The hood of a warehouse robot is held open by one gas spring. Please design the fixed lug for the spring's lower end; 300 a year.

It stands on a flat steel base plate and can be welded there. The spring's pivot axis is level, runs across the machine and lies 25 above the plate. The spring's eye is 19 wide. It turns on a shoulder screw, 8 across and 20 long, with an M6 thread 11 long that goes into the lug. The lug's inner face is therefore 10 from the middle of the eye. The closed hood comes within 38 of that face, outward.

The spring pushes with 250 N in the plane of its swing. The place is dry and under cover.

The screw's thread settles the thickness. M6 with 11 mm of length wants full depth, so I cut the lug from 12.7 mm S235 plate. A laser-cut profile needs no folding and welds straight to the base.

The foot is 56 mm wide for the weld. The sides taper to 26 at the top, 15 above the pivot, with 8 mm corners.

The spring pushes beside the plate, 10 + 6.35 = 16.35 mm from its middle, which gives 250 × 16.35 = 4.1 N·m. At the screw hole the plate is about 37 wide, less 6 for the hole. The section modulus there is 31 × 12.7² / 6 = 833 mm³, and the stress about 5 MPa. Weld and thread set the size, not strength.

CAD program (OpenSCAD, mm):

```openscad
// Stay lug. The origin is on the pivot axis, in the inner face; y points up, z outward, and the base plate's top is at y = -25.

$fn = 96;
eps = 0.01;

FOOT_T = 12.7;
BASE_Z = 373;
STAY_FOOT = [-335, 398];

foot = BASE_Z - STAY_FOOT[1];
foot_w = 56;
top_w = 26;
top_y = 15;
corner_r = 8;
pivot_d = 6;

// A symmetric outline that tapers upward, with its two top corners rounded.
module outline() {
    lean = atan2((foot_w - top_w) / 2, top_y - foot);
    cx = top_w / 2 - corner_r * tan((90 - lean) / 2);
    cy = top_y - corner_r;
    steps = 24;
    arc = [for (i = [0 : steps])
        let (a = lean + (90 - lean) * i / steps)
        [cx + corner_r * cos(a), cy + corner_r * sin(a)]];

    polygon(concat(
        [[-foot_w / 2, foot], [foot_w / 2, foot]],
        arc,
        [for (i = [steps : -1 : 0]) [-arc[i][0], arc[i][1]]]
    ));
}

difference() {
    linear_extrude(FOOT_T) outline();
    translate([0, 0, -eps]) cylinder(d = pivot_d, h = FOOT_T + 2 * eps);
}
```
